- Turns the fore-and-aft pull of a pushrod into sideways travel of the tail rotor's pitch slider, on a helicopter drone.
- Datum: the crank's upright pivot, a 4 mm shoulder screw with 5.1 mm of room under its head. x runs aft.
- Pushrod: a ball link with an M3 screw from below, at x = 0, y = -23 mm. It pulls up to 133 N along x.
- Slider: a 5 mm ball at x = 24.4, y = 0, which must move 5.5 each way along y.
- A second arm, above the tail shaft, pushes a matching ball. It gets its torque through a post at x = -10, y = 0, held by an M3 screw.
- Any play loosens the steering. Wet, dusty air.
- 200 a year.

Three points round a pivot make a flat crank. I mill it from 5 mm thick 7075-T6, so it has 0.1 mm of play along the shoulder screw and sets the height of the whole fork.

The arms are nearly equal, 23 and 24.4, so the slider moves about as far as the pushrod. The ball runs in a 5.1 bore, which lets it tilt and slide a little as the crank swings. The link's screw goes straight into an M3 thread. The post's hole is 3.2, a close fit, since that screw also works in shear.

With the servo stalled and this arm taking all the load, the 6.4 mm waist sees about 126 N x 20 mm / 34 mm³ = 74 MPa. The 7 mm wide lever sees about 60. Both are far below yield. Fillets of 3.2 lead the waist into the eye and the socket, and suit a common cutter.

The part in build123d (millimetres):

```python
"""Bell crank. With its upper arm it is a fork, which pushes the slider on both sides of the shaft so that it can't cock."""

from build123d import *

SNUG = 3.2  # for M3 bolts that work in shear
LEVER = 5
SLIDER_Y = 23
CRANK_ARM = 24
CRANK_TIE = 10
CRANK_ARC = 0.4  # the lower socket reaches this far past the shaft, so that its arc lies on both sides of it
Z = Vector(0, 0, 1)
ON_FLOOR = (Align.CENTER, Align.CENTER, Align.MIN)
CUT = Mode.SUBTRACT


def aim(at, way, across=None):
    """A place at a point, with its z along way."""
    return Location(Plane(origin=Vector(at), z_dir=Vector(way), x_dir=across))


def boss(at, way, d, length, mode=Mode.ADD):
    with Locations(aim(at, way)):
        Cylinder(d / 2, length, align=ON_FLOOR, mode=mode)


def bore(at, way, d, depth):
    boss(at, way, d, depth, CUT)


STUD_BALL = 5
CRANK_WAIST = 3.2
SOCKET_SLOT = 1.4


def crank_arm(lever=0):
    """The outline of an arm of the fork, with the holes for its pivot and for the tie's screw."""
    with BuildSketch() as arm:
        with Locations(((CRANK_ARM - CRANK_TIE) / 2, 0)):
            SlotCenterToCenter(CRANK_ARM + CRANK_TIE, 2 * CRANK_WAIST)
        with Locations((CRANK_ARM + CRANK_ARC / 2, 0)):
            SlotCenterToCenter(SOCKET_SLOT, 8.4)
        Circle(4.5)
        if lever:
            with Locations((0, -lever / 2)):
                SlotCenterToCenter(lever, 7, rotation=90)
        fillet([v for v in vertices() if abs(abs(v.Y) - CRANK_WAIST) < 0.01 and 1 - CRANK_TIE < v.X < CRANK_ARM], 3.2)
        Circle(4.03 / 2, mode=CUT)
        with Locations((-CRANK_TIE, 0)):
            Circle(SNUG / 2, mode=CUT)
    return arm.sketch


with BuildPart() as crank:
    extrude(crank_arm(SLIDER_Y), LEVER)
    bore((CRANK_ARM + CRANK_ARC, 0, 0), Z, STUD_BALL + 0.1, LEVER)
    bore((0, -SLIDER_Y, 0), Z, 3, LEVER)  # M3

result = crank.part
```
